- Gives a mower's driven wheel its grip on wet grass; 40,000 a year.
- Datum: the wheel's axis, and the plane of the tread's inner edge.
- The axle stands 105 mm above the ground.
- It sits on a polypropylene rim from 1.5 to 64.5 mm along the axis. The rim's outside radius is 93 mm up to 49 mm, then 91 mm. Twelve keys, 3 mm wide, stand on the smaller part, up to 92.8 mm radius.
- The rim's end faces reach in to radius 90 mm at the inner end and 87.6 mm at the outer.
- Load: about 50 N of weight, 140 N in a shock, and up to 67 N of push at the ground.
- Room: radius 108 mm, and 67 mm along the axis from the datum.
- Sun, mud, fertiliser and a hose.

The tread must not creep round its rim under 67 N of push, so I mould it in TPE straight over the polypropylene. It flows round the twelve keys, which carry the torque, and wraps both ends of the rim with a 1.5 mm lip, so it can't walk off sideways.

Grip on grass comes from lugs that dig in. There are three rows of 24, each lug 10 mm high, tapering from 5.6 mm at the root to 1.6 mm at the tip. The middle row is staggered by half a pitch, so a new lug comes down every 14 mm instead of every 27 mm, and the wheel runs more evenly.

If one middle lug, 22 mm wide, took the whole push at its tip, its weakest section, 4 mm below the tip and 3.2 mm thick, would see 67 × 4/37.5 = 7 MPa. A TPE of 70 Shore A tears at about 8 MPa, so one lug alone would have almost no margin if it stayed upright. It doesn't: at a modulus of about 5.5 MPa, 7 MPa means a stretch of about 130%, while a lug bent flat over its 10 mm height stretches by only 2.8 × 1.57/10 = 44% even at its 5.6 mm root, or about 2.4 MPa. So it lies down first, on a stone or a root too, and the push passes to its root and the band. On level ground it also has help: once it has given 105 × (1 − cos 7.5°) = 0.9 mm under the mower's weight, the four nearest lugs of the outer rows touch down too and take part of the push.

The band under the lugs ends at radius 95 mm, so it is 2 mm thick over the larger part of the rim and 4 mm over the smaller. A low rib runs between the rows.

The part in CadQuery (millimetres):

```python
"""Tread. Moulded over the wheel's core in one piece: three rows of lugs, the middle one staggered, with a rib between each two."""

import math
import cadquery as cq

WHEEL_R = 105
TREAD_W = 66
TYRE_R, RIM_R, TREAD_LIP = 95, (93, 91), 1.5  # the rim inside and outside the web; the tread wraps both its ends
LUGS, LUG_ROWS, LUG, TREAD_RIB = 24, 3, (6, 1.6), (1.6, 0.8)  # root and tip of a lug; width and height of the rib between two rows
WEB_Z = 46
CAP_R = 86.7

RIM_KEYS, KEY_W, CAP_SEAT = 12, 3, CAP_R + 0.7  # keys on the rim that the tread is moulded round
RIM = [(RIM_R[0] - 3, TREAD_LIP), (RIM_R[0] - 0.5, TREAD_LIP), (RIM_R[0], WEB_Z + 3), (RIM_R[1], WEB_Z + 3), (RIM_R[1] - 0.2, TREAD_W - TREAD_LIP), (CAP_SEAT + 0.2, TREAD_W - TREAD_LIP)]


def rim_keys():
    x0, x1, z0, z1 = RIM_R[1] - 1, RIM_R[0] - 0.2, WEB_Z + 2, TREAD_W - 4
    inset = (z1 - z0) * math.tan(math.radians(0.55))
    key = (
        cq.Workplane("XY", origin=((x0 + x1) / 2, 0, z0))
        .rect(x1 - x0, KEY_W)
        .workplane(offset=z1 - z0)
        .rect(x1 - x0 - 2 * inset, KEY_W - 2 * inset)
        .loft(ruled=True)
        .val()
    )
    return cq.Workplane("XY").polarArray(0, 0, 360, RIM_KEYS).eachpoint(lambda loc: key.moved(loc))


row, (root, tip), (rib_w, rib_h) = TREAD_W / LUG_ROWS, LUG, TREAD_RIB
ribs = [corner for z in (row, 2 * row) for corner in ((TYRE_R, z - rib_w / 2 - 0.2), (TYRE_R + rib_h, z - rib_w / 2), (TYRE_R + rib_h, z + rib_w / 2), (TYRE_R, z + rib_w / 2 + 0.2))]

tread = (
    cq.Workplane("XZ")
    .polyline([(RIM[0][0], 0), (TYRE_R, 0), *ribs, (TYRE_R, TREAD_W), (RIM[-1][0], TREAD_W), *RIM[::-1]])
    .close()
    .revolve(360, (0, 0, 0), (0, 1, 0))
)
for k in range(LUG_ROWS):
    z0, z1 = k * row, (k + 1) * row
    tip_z0, tip_z1 = z0 + 0.5 * (k > 0), z1 - 0.5 * (k < LUG_ROWS - 1)
    lug = (
        cq.Workplane("YZ", origin=(TYRE_R - 1, 0, 0))
        .moveTo(0, (z0 + z1) / 2)
        .rect(root, z1 - z0)
        .workplane(offset=WHEEL_R - TYRE_R + 1)
        .moveTo(0, (tip_z0 + tip_z1) / 2)
        .rect(tip, tip_z1 - tip_z0)
        .loft(ruled=True)
        .val()
    )
    lugs = cq.Workplane("XY").polarArray(0, 180 / LUGS * (k % 2), 360, LUGS).eachpoint(lambda loc: lug.moved(loc))
    tread = tread.union(lugs)
tread = tread.cut(rim_keys())

result = tread
```
